A mower's V-twin engine has its silencer in front, where dry grass and hands could touch it. A guard must wrap the front and both sides.

- Datum: the crankshaft's axis and the engine's mounting face.
- The silencer reaches 350 °C. It spans 224 to 290 mm ahead, 145 mm to each side, and 30 to 230 mm up.
- A 32 mm tailpipe points forward, 180 mm up on the centre line.
- Fixing points, all M6: on brackets 202 mm to each side, at 164 mm ahead and 205 up, 220 ahead and 45 up, 192 ahead and 240 up; in front, 310 mm ahead, 54 mm to each side and 26 up.
- More than 266 mm ahead, stay below 250 mm, because the frame passes over. Further back, stay below 265 mm.
- Air must reach the silencer.
- 300 a year.

One sheet bent round three sides needs no joints. I use 2 mm mild steel with heat-resistant paint; stainless would also work but costs more, and this guard stands 20 mm off the silencer's front.

The front lies flat on its two fixing points, and the sides on theirs at 202 mm. Between them the corners are angled with three bends each, all of the same radius, so the sheet passes the silencer without sharp outer corners.

Twenty-four upright slots of 56 × 8 mm let air in, in three rows, at 36, 54, 72 and 90 mm to each side. The hot silencer is only 22 mm behind the guard's outer face, and ISO 13857 asks for 20 mm behind a slot that narrow. Fourteen slots of 14 mm would give the same area for air, 104 cm², and stop a hand but not a finger: behind those the standard asks for 120 mm. The tailpipe has a 44 mm hole, 6 mm clear all round.

The shield stands from 12 to 261 mm above the mounting face, but its front is cut down to 248 mm to pass under the frame. The rear corners are cut away at top and bottom. All holes and slots are laser-cut in the flat.

The model, in FreeCAD:

```python
"""Heat shield. Wraps the silencer, and rises with the engine.

+x is rearward and z is up. The crankshaft's axis is at x = 20, y = 0, and the engine's mounting face at z = 290.
"""

import math
import FreeCAD as App
import Part
from FreeCAD import Vector

LEFT, RIGHT = -1, 1
SIDES = {LEFT: "left", RIGHT: "right"}
CLEAR = {3: 3.4, 4: 4.5, 5: 5.5, 6: 6.6, 8: 9, 10: 11, 12: 13.5, 16: 17.5}  # clearance holes, ISO 273
TAILPIPE_Z = 470
HEAT_X, HEAT_Y, HEAT_SCREWS, HEAT_KNOB, HEAT_FRONT_SCREWS = -290, 202, [(-144, 495), (-200, 335)], (-172, 530), [(-54, 316), (54, 316)]


def rounded(corners, radii):
    """A closed wire through the corners, each rounded by its radius."""
    stations = []
    for k, (at, r) in enumerate(zip(corners, radii)):
        if not r:
            stations.append([at])
            continue
        back, ahead = (corners[k - 1] - at).normalize(), (corners[(k + 1) % len(corners)] - at).normalize()
        half = math.acos(back.dot(ahead)) / 2
        reach = r / math.tan(half)
        stations.append([at + back * reach, at + (back + ahead).normalize() * (r / math.sin(half) - r), at + ahead * reach])
    edges = []
    for k, here in enumerate(stations):
        if len(here) == 3:
            edges.append(Part.Arc(*here).toShape())
        after = stations[(k + 1) % len(stations)][0]
        if (after - here[-1]).Length > 1e-6:
            edges.append(Part.LineSegment(here[-1], after).toShape())
    return Part.Wire(edges)


def strip(z, centre_line, t, width):
    """A bent strip, standing on z: its centre line is (x, y, bend radius), and all its bends turn clockwise."""
    points = [Vector(px, py, z) for px, py, r in centre_line]
    normals = []
    for a, b in zip(points, points[1:]):
        along = (b - a).normalize()
        normals.append(Vector(-along.y, along.x, 0))
    sides = []
    for d in (t / 2, -t / 2):
        side = []
        for k, at in enumerate(points):
            n1, n2 = normals[max(k - 1, 0)], normals[min(k, len(normals) - 1)]
            r = centre_line[k][2]
            side.append((at + (n1 + n2) * (d / (1 + n1.dot(n2))), r + d if r else 0))
        sides.append(side)
    around = sides[0] + sides[1][::-1]
    wire = rounded([p for p, r in around], [r for p, r in around])
    return Part.Face(wire).extrude(Vector(0, 0, width))


def plate(points, t):
    """An outline of (x, z), t thick, centred on y = 0."""
    corners = [Vector(px, -t / 2, pz) for px, pz in points]
    return Part.Face(Part.makePolygon(corners + corners[:1])).extrude(Vector(0, t, 0))


def holes_x(x, d, centres, depth=24):
    """Holes along x at (y, z), their depth centred on x."""
    return [Part.makeCylinder(d / 2, depth, Vector(x - depth / 2, v, z), Vector(1, 0, 0)) for v, z in centres]


def holes_y(d, centres, depth):
    """Holes along y at (x, z), their depth centred on y = 0."""
    return [Part.makeCylinder(d / 2, depth, Vector(px, -depth / 2, pz), Vector(0, 1, 0)) for px, pz in centres]


def slots(x, length, width, centres, depth):
    """Upright slots along x at (y, z), their depth centred on x."""
    cutters = []
    r, h = width / 2, (length - width) / 2
    for v, z in centres:
        def at(dy, dz):
            return Vector(x - depth / 2, v + dy, z + dz)

        wire = Part.Wire([
            Part.LineSegment(at(r, -h), at(r, h)).toShape(),
            Part.Arc(at(r, h), at(0, h + r), at(-r, h)).toShape(),
            Part.LineSegment(at(-r, h), at(-r, -h)).toShape(),
            Part.Arc(at(-r, -h), at(0, -h - r), at(r, -h)).toShape(),
        ])
        cutters.append(Part.Face(wire).extrude(Vector(depth, 0, 0)))
    return cutters


y, foot, brow, top = HEAT_Y + 1, 302, 538, 551
shield = strip(foot, [(x, s * v, r) for s in SIDES for x, v, r in ((-107, y, 0), (-250, y, 4), (-283, 170, 4), (HEAT_X - 1, 120, 4))[::-s]], 2, top - foot)
cuts = [
    plate([(HEAT_X - 10, brow), (-246, brow), (-224, top + 1), (HEAT_X - 10, top + 1)], 2 * y + 10),  # clears the frame above when the engine is at its highest
    plate([(-155, top + 1), (-100, top + 1), (-100, 510)], 2 * y + 10),
    plate([(-186, foot - 1), (-100, foot - 1), (-100, 420)], 2 * y + 10),
]
cuts += slots(HEAT_X, 56, 8, [(s * v, z) for s in SIDES for v in (36, 54, 72, 90) for z in (358, 428, 498)], 6)  # so narrow that no finger reaches the silencer
cuts += holes_x(HEAT_X, 44, [(0, TAILPIPE_Z)], 6)
cuts += holes_y(CLEAR[6], [*HEAT_SCREWS, HEAT_KNOB], 2 * y + 10)
cuts += holes_x(HEAT_X, CLEAR[6], HEAT_FRONT_SCREWS)

result = shield.cut(cuts)
Part.show(result)
```
